Design the fixed core of an outrunner motor for a drone. It joins the stator and both bearings to the arm. Heights are in mm from the arm's top face.

- Arm: 5 thick, M3 x 8 screws from below on a 19 circle, four of them.
- Bearings: 6 x 12 x 4, at heights 1 to 5 and 7.8 to 11.8. Thrust pulls the lower one upward; a preload ring pushes the upper one down.
- Stator: bore 14, from 7 to 14. Its windings hang down to 5.1. Their three tails, 1.2 thick, run on down beside the foot, 9.3 from the axis, and leave along the arm between two of the screws.
- Rotor: a hub 10 across reaches down the middle to 13.2.

Loads are 25 N of thrust and 0.33 N m of torque at up to 21,500 rpm, so the bearings must be in line with each other and with the stator. The air gap is only 0.25. We make 8,000 a year, and weight counts.

Alignment decides the process. Both bearing seats and the stator's seat are turned in one chucking, the lower bearing seat being cut from behind the web. The foot is milled and tapped afterwards.

Between the bearings a web with a 10.6 mm bore leaves a 0.7 mm shoulder for each. The lower bearing pulls up against it and the upper one is pushed down on it, so neither can walk out.

The boss is 13.97 mm across, which leaves 0.03 mm for glue in the stator's bore. The torque shears that joint by only 330 / 7 / (π x 14 x 7) = 0.15 MPa. A 15.5 mm shoulder sets the stator's height. The boss wall is about 1 mm, so I use 7075-T6 for its strength.

The foot is 3 mm thick, just what the screws reach, and stays 2.1 mm below the windings. It is cut back to a 16 mm hub with four 6 mm lugs to save weight and to let the tails down between two lugs, where they clear the hub by 9.3 - 0.6 - 8 = 0.7 mm.

The model, in build123d:

```python
"""Motor base."""

import math
from build123d import *

CORNERS = [(1, -1), (-1, -1), (-1, 1), (1, 1)]  # signs of x and y for the four screw holes
MOTOR_PCD, FOOT_T, FOOT_LUG_D, FOOT_HUB_D, FOOT_BLEND = 19, 3, 6, 16, 2  # the standard foot: four M3 on a 19 mm circle
BOSS_D, BOSS_SHOULDER_D, BOSS_WEB_D = 14, 15.5, 10.6
BEARING_D = 12
BEARING_W = 4
Z_LOW_BEARING, Z_HIGH_BEARING, Z_BOSS = 1, 7.8, 14.5
LEAD_IN, GLUE_GAP = 0.3, 0.03
Z_STATOR = 7
BEARING_PRESS = 0.01


def outline(corners):
    """A face from corners (x, y, radius): straight sides and tangent arcs."""
    turns = []
    for before, (x, y, r), after in zip([corners[-1], *corners], corners, [*corners[1:], corners[0]]):
        at = Vector(x, y)
        back, on = (Vector(*before[:2]) - at).normalized(), (Vector(*after[:2]) - at).normalized()
        half = math.radians(back.get_angle(on)) / 2
        run = r / math.tan(half)
        turns.append((at + back * run, at + (back + on).normalized() * (r / math.sin(half) - r), at + on * run) if r else (at, None, at))
    edges = []
    for (start, middle, end), following in zip(turns, [*turns[1:], turns[0]]):
        edges += [Edge.make_three_point_arc(start, middle, end)] if middle is not None else []
        edges.append(Edge.make_line(end, following[0]))
    face = Face(Wire(edges))
    return face if face.normal_at().Z > 0 else -face


def four(at):
    return [(sx * at[0], sy * at[1]) for sx, sy in CORNERS]


def turned(profile):
    """The half section (radius, z) of a round piece, ready to revolve about Z."""
    return Plane.XZ * outline([(*p, 0)[:3] for p in profile])


FOOT_HOLES = four((MOTOR_PCD / 2 * math.cos(math.pi / 4),) * 2)
SEAT_R = (BEARING_D - BEARING_PRESS) / 2
BASE_BORE = [(SEAT_R + LEAD_IN, Z_BOSS), (SEAT_R, Z_BOSS - LEAD_IN), (SEAT_R, Z_HIGH_BEARING), (BOSS_WEB_D / 2, Z_HIGH_BEARING),
             (BOSS_WEB_D / 2, Z_LOW_BEARING + BEARING_W), (SEAT_R, Z_LOW_BEARING + BEARING_W), (SEAT_R, LEAD_IN), (SEAT_R + LEAD_IN, 0)]
BASE_BOSS = [(BOSS_SHOULDER_D / 2, FOOT_T), (BOSS_SHOULDER_D / 2, Z_STATOR), ((BOSS_D - GLUE_GAP) / 2, Z_STATOR),
             ((BOSS_D - GLUE_GAP) / 2, Z_BOSS - LEAD_IN), ((BOSS_D - GLUE_GAP) / 2 - LEAD_IN, Z_BOSS)]


def foot_outline():
    with BuildSketch() as foot:
        Circle(FOOT_HUB_D / 2)
        with PolarLocations(0, 2, 45, 180):
            SlotCenterToCenter(MOTOR_PCD, FOOT_LUG_D)
        fillet([v for v in foot.vertices() if abs(math.hypot(v.X, v.Y) - FOOT_HUB_D / 2) < 0.01], FOOT_BLEND)
    return foot.sketch


with BuildPart() as base:
    extrude(foot_outline(), amount=FOOT_T)
    revolve(turned([(0, FOOT_T), *BASE_BOSS, (0, Z_BOSS)]), Axis.Z)
    revolve(turned([(0, Z_BOSS), *BASE_BORE, (0, 0)]), Axis.Z, mode=Mode.SUBTRACT)
    with Locations(*FOOT_HOLES):
        Hole(3 / 2)

result = base.part
```
